Requirements for the first insulation over a toroidal copper winding:

1. The wound ring is 68.5 mm outside, 35.0 mm in the bore and 42.2 mm high, with 2.1 mm edge radii. The layer must hold the turns in place.
2. With later layers of tape it must stand 3 kV for one minute between the winding and a conductor in the bore.
3. At least 34 mm of bore must remain for those later layers.
4. Two sleeved leads, 2 mm across, leave through the outer wall. From a point at mid-height, one is 2 mm to one side and 3.2 mm down, the other 2 mm to the other side and 3.2 mm up. They must come out freely.
5. Dry air at up to 50 °C, with about 5 K of self-heating.

The bore decides this layer. Tape wound through a ring crowds together inside: here the radii are 34.25 and 17.5 mm, so it builds 1.96 times as thick in the bore as outside. Only 0.5 mm a side is free there.

Self-adhesive polyester tape, 0.05 mm thick, goes twice round at half lap on a taping shuttle. That makes four plies: 0.2 mm outside and 0.39 mm in the bore, which leaves 34.2 mm. No straight path through a single seam reaches the copper, and the film is thin enough to follow the 2.1 mm edges.

Laps that merely passed the leads by would leave the outer wall bare from rim to rim. So the laps that meet the leads are cut by hand, clear of the copper, to end above them and start again below. This leaves a 9 x 10 mm opening in the outer wall with 1 mm corners. That gives the sleeves at least 0.8 mm all round. The 3 kV must be proved on the finished stack.

The model, in OpenSCAD:

```openscad
// Inner wrap.

$fn = 180;
corner_fn = 48;  // facets round the small corners

core_id = 39;
core_od = 64.5;
core_h = 39;
cup_wall = 0.8;
cup_edge = 1.3;
cup_play = 0.4;
winding_t = 0.8;
mean_r = (core_od + core_id) / 4;
core_build = (core_od - core_id) / 2;
cup_w = core_build + 2 * (cup_play + cup_wall);  // over the two plastic cups that enclose the core
cup_h = core_h + 2 * cup_wall;
winding_r = mean_r + cup_w / 2 + winding_t;
bore_r = mean_r - cup_w / 2 - winding_t;
winding_top = cup_h / 2 + winding_t;
crowding = winding_r / bore_r;
film_ply = 0.05;
film_t = 4 * film_ply;  // polyester, twice round, half lapped
lead_slot_l = 9;
lead_slot_h = 10;
lead_slot_r = 1;

// The wound ring's section under a build of lapped tape, thicker in the bore.
module ring_section(lapped = 0) {
    outer = lapped;
    inner = lapped * crowding;
    corner = cup_edge + winding_t;
    wall_r = winding_r + outer;
    hole_r = bore_r - inner;
    inner_corner = corner + inner;
    outer_corner = corner + outer;
    fall = (inner - outer) / (wall_r - hole_r);  // slope of the end faces
    slant = sqrt(1 + fall * fall);

    hull()
        for (side = [-1, 1]) {
            translate([hole_r + inner_corner,
                       side * (winding_top + inner - fall * inner_corner - slant * inner_corner)])
                circle(r = inner_corner, $fn = corner_fn);
            translate([wall_r - outer_corner,
                       side * (winding_top + outer + fall * outer_corner - slant * outer_corner)])
                circle(r = outer_corner, $fn = corner_fn);
        }
}

// The way out for the winding's two ends, through the outer wall toward -x, at mid-height (z = 0).
module lead_slot() {
    translate([-mean_r - core_build, 0, 0])
        rotate([90, 0, 90])
            linear_extrude(height = core_build)
                offset(r = lead_slot_r, $fn = corner_fn)
                    square([lead_slot_l - 2 * lead_slot_r, lead_slot_h - 2 * lead_slot_r], center = true);
}

difference() {
    rotate_extrude()
        difference() {
            ring_section(film_t);
            ring_section();
        }
    lead_slot();
}
```
